Three equal servo motors sit at the back of a robot's forearm. This piece joins them to the casting's flat rear face. Datum: the forearm's axis on that face; y sideways, z up.

Motors: at (0, 0), at (-138.6, 19.5) and at (0, -140). Each has a 126 mm square flange, a 110 mm spigot 4 mm high, and four M8 on 130 mm. The first must be centred on a shaft. The others drive belts with pulleys, 68 mm across their flanges, that pass through to the casting, and must move 5 mm inward and 3 mm outward, the second along y and the third along z. Motor faces lie 20 mm behind the casting.

The casting offers eight M8 threads at (-168, -43), (-68, 66), (-68, -38), (18, 68), (±52, -68) and (±28, -200), and two 8 mm pins, a round one at (-22, 68) and a diamond one at (0, -197), standing out 12 mm.

Each motor weighs 8 kg; a belt pulls with up to 800 N in each of its two strands. It rides on the arm, so save weight. 200 a year.

The motors form an L, so the plate does too: 271 × 298 mm, just enough to support each flange at the outer end of its travel. It is milled from 20 mm 6061-T6, light and stiff.

The fixed motor has a round 110 mm recess, 5 mm deep, and four M8 threads. Since the pins place the plate, this recess keeps the motor on its shaft. The other two have recesses, pulley openings and screw holes drawn out into slots 8 mm longer. Between these recesses and each of their eight screw slots, a full wall would thin to 0.01 mm, a foil that could tear off into the belt. So a gap 6 mm wide and 5 mm deep joins them there, which leaves edges 1.2 mm thick; a 4 mm gap would leave only 0.5 mm.

A thread can't move with a slot. So pockets on the casting side, 16.6 mm wide and 10.6 mm deep, hold loose threaded bars that slide with each motor. Four M8 at 16 kN then clamp it with 4×16×0.15 = 9.6 kN of friction, against at most 2×0.8 = 1.6 kN from the belt's two strands.

The pulley openings are 70 mm, so a 68 mm pulley passes while already fitted to its motor. The heads of the eight fixing screws are sunk 9 mm, where motor flanges would otherwise foul them.

The part in build123d (millimetres):

```python
"""Motor plate."""

import math
from collections import namedtuple
from build123d import *

Servo = namedtuple("Servo", "flange plate body length cap_d cap_l spigot pcd screw journal shaft shaft_l key thread")
WRIST_SERVO = Servo(126, 12, 122, 215, 88, 42, 110, 130, 8, 28, 22, 58, 6, 0)
PILOT = 5  # depth of the centring recesses
LARGE_FIT = 0.2
MOTOR_PLATE_T, BELT_SPAN, A4_MOTOR_RISE = 20, 140, 8
A4_MOTOR_AT = (-BELT_SPAN * math.cos(math.radians(A4_MOTOR_RISE)), BELT_SPAN * math.sin(math.radians(A4_MOTOR_RISE)))
WRIST_MOTORS = [A4_MOTOR_AT, (0, -BELT_SPAN), (0, 0)]  # y and z of the second, the third and the first motor
PLATE_SCREWS = [(-168, -43), (-68, 66), (-68, -38), (18, 68), (52, -68), (-52, -68), (28, -200), (-28, -200)]
PLATE_PINS = [(-22, 68), (0, -197)]  # a round and a diamond pin centre the first motor on its shaft
BELT_SLIDE, BELT_WAYS, PULLEY_PORT = (-5, 3), [(-1, 0), (0, -1)], 70  # the two belt motors slide in to take their belts and out to tension them
NUT_BAR_W, NUT_BAR_T, NUT_BAR_PLAY = 16, 10, 0.6
SCREW_GAP_W = 6  # leaves edges 1.2 thick between the belt motors' recesses and screw slots
CLEAR = {3: 3.4, 4: 4.5, 5: 5.5, 6: 6.6, 8: 9, 10: 11, 12: 13.5, 16: 17.5, 20: 22}
HEAD = {3: 5.5, 4: 7, 5: 8.5, 6: 10, 8: 13, 10: 16, 12: 18, 16: 24, 20: 30}
CUT = Mode.SUBTRACT


def polar(r, angle, centre=(0, 0)):
    return centre[0] + r * math.cos(math.radians(angle)), centre[1] + r * math.sin(math.radians(angle))


def bolt_circle(pcd, count, start=0, centre=(0, 0)):
    return [polar(pcd / 2, start + 360 * k / count, centre) for k in range(count)]


def circles(d, spots=((0, 0),)):
    with BuildSketch() as sketch:
        with Locations(*spots):
            Circle(d / 2)
    return sketch.sketch


def outline(*points):
    """A polygon; a third number rounds that corner."""
    with BuildSketch() as sketch:
        flat = [p[:2] for p in points]
        turning = sum(a[0] * b[1] - a[1] * b[0] for a, b in zip(flat, flat[1:] + flat[:1]))
        Polygon(*(flat if turning > 0 else flat[::-1]), align=None)
        for x, y, radius in (p for p in points if len(p) > 2 and p[2]):
            fillet(sketch.vertices().sort_by_distance((x, y, 0))[0], radius)
    return sketch.sketch


def slot(a, b, width):
    with BuildSketch() as sketch:
        SlotCenterPoint(((a[0] + b[0]) / 2, (a[1] + b[1]) / 2), b, width)
    return sketch.sketch


def across(axis, at):
    return {"x": Plane.YZ.offset(at), "y": Plane.XZ.offset(-at), "z": Plane.XY.offset(at)}[axis]


def way(axis, length=1):
    return Vector(*(length * (axis == name) for name in "xyz"))


def prism(axis, sketch, start, end, mode=Mode.ADD):
    extrude(across(axis, start) * sketch, abs(end - start), dir=way(axis, end - start).normalized(), mode=mode)


def bore(axis, d, start, end, spots=((0, 0),)):
    prism(axis, circles(d, spots), start, end, CUT)


def stepped(axis, first, second, start, step, end, spots):
    """Holes of two diameters."""
    hole = solid_of_revolution(axis, [(0, start), (first / 2, start), (first / 2, step), (second / 2, step), (second / 2, end), (0, end)])
    add([Pos(across(axis, 0).from_local_coords(spot)) * hole for spot in spots], mode=CUT)


def counterbored(axis, m, start, floor, end, spots=((0, 0),)):
    stepped(axis, HEAD[m] + 2, CLEAR[m], start, floor, end, spots)


def solid_of_revolution(axis, profile):
    radial = way("y" if axis == "x" else "x")
    plane = Plane((0, 0, 0), x_dir=radial, z_dir=radial.cross(way(axis)))
    return Solid.revolve((plane * outline(*profile)).face(), 360, Axis((0, 0, 0), way(axis)))


def turned(axis, profile, centre=(0, 0), mode=Mode.ADD):
    """Revolves (radius, place, rounding) points."""
    add(Pos(across(axis, 0).from_local_coords(centre)) * solid_of_revolution(axis, profile), mode=mode)


def seat(axis, d, mouth, floor, centre=(0, 0), lead=0.4):
    """A fitting bore with a lead-in chamfer."""
    step = math.copysign(lead, floor - mouth)
    turned(axis, [(0, mouth), (d / 2 + lead, mouth), (d / 2, mouth + step), (d / 2, floor), (0, floor)], centre, CUT)


def servo_screws(servo, centre=(0, 0)):
    return bolt_circle(servo.pcd, 4, 45, centre)


MOTOR_SCREW = polar(WRIST_SERVO.pcd / 2, 45)[0]


def slid(k, spot, reach=0):
    """Where a spot of that belt motor lies at both ends of its slide."""
    return [(spot[0] + BELT_WAYS[k][0] * step, spot[1] + BELT_WAYS[k][1] * step) for step in (BELT_SLIDE[0] - reach, BELT_SLIDE[1] + reach)]


def nut_bars(k):
    (y, z), (u, w) = WRIST_MOTORS[k], BELT_WAYS[k]
    return [(y + side * w * MOTOR_SCREW, z + side * u * MOTOR_SCREW) for side in (-1, 1)]


def belt_motor_slots(width, spots=lambda k: [WRIST_MOTORS[k]], reach=0):
    with BuildSketch() as sketch:
        add([slot(*slid(k, spot, reach), width) for k in range(2) for spot in spots(k)])
    return sketch.sketch


def nut_bar_pockets():
    return belt_motor_slots(NUT_BAR_W + NUT_BAR_PLAY, nut_bars, MOTOR_SCREW)


def motor_screw_slots():
    return belt_motor_slots(CLEAR[8], lambda k: servo_screws(WRIST_SERVO, WRIST_MOTORS[k]))


def screw_gaps():
    """The ends of each recess and screw slot that come closest, where the wall between them would be a foil."""
    return [min(((a, b) for a in slid(k, WRIST_MOTORS[k]) for b in slid(k, spot)), key=lambda ends: math.dist(*ends)) for k in range(2) for spot in servo_screws(WRIST_SERVO, WRIST_MOTORS[k])]


with BuildPart() as part:
    prism("x", outline((66, 84, 24), (-205, 88, 24), (-205, -54, 24), (-68, -54, 12), (-68, -210, 24), (66, -210, 24)), 0, MOTOR_PLATE_T)
    bore("x", PULLEY_PORT, 0, MOTOR_PLATE_T)
    seat("x", WRIST_SERVO.spigot, MOTOR_PLATE_T, MOTOR_PLATE_T - PILOT)
    bore("x", 8, 0, MOTOR_PLATE_T, servo_screws(WRIST_SERVO))
    prism("x", belt_motor_slots(PULLEY_PORT), 0, MOTOR_PLATE_T, CUT)
    prism("x", belt_motor_slots(WRIST_SERVO.spigot + LARGE_FIT), MOTOR_PLATE_T - PILOT, MOTOR_PLATE_T, CUT)
    for ends in screw_gaps():
        prism("x", slot(*ends, SCREW_GAP_W), MOTOR_PLATE_T - PILOT, MOTOR_PLATE_T, CUT)
    prism("x", motor_screw_slots(), 0, MOTOR_PLATE_T, CUT)
    prism("x", nut_bar_pockets(), 0, NUT_BAR_T + NUT_BAR_PLAY, CUT)
    bore("x", 8, 0, 13, PLATE_PINS)
    counterbored("x", 8, MOTOR_PLATE_T, 11, 0, PLATE_SCREWS)

result = part.part
```
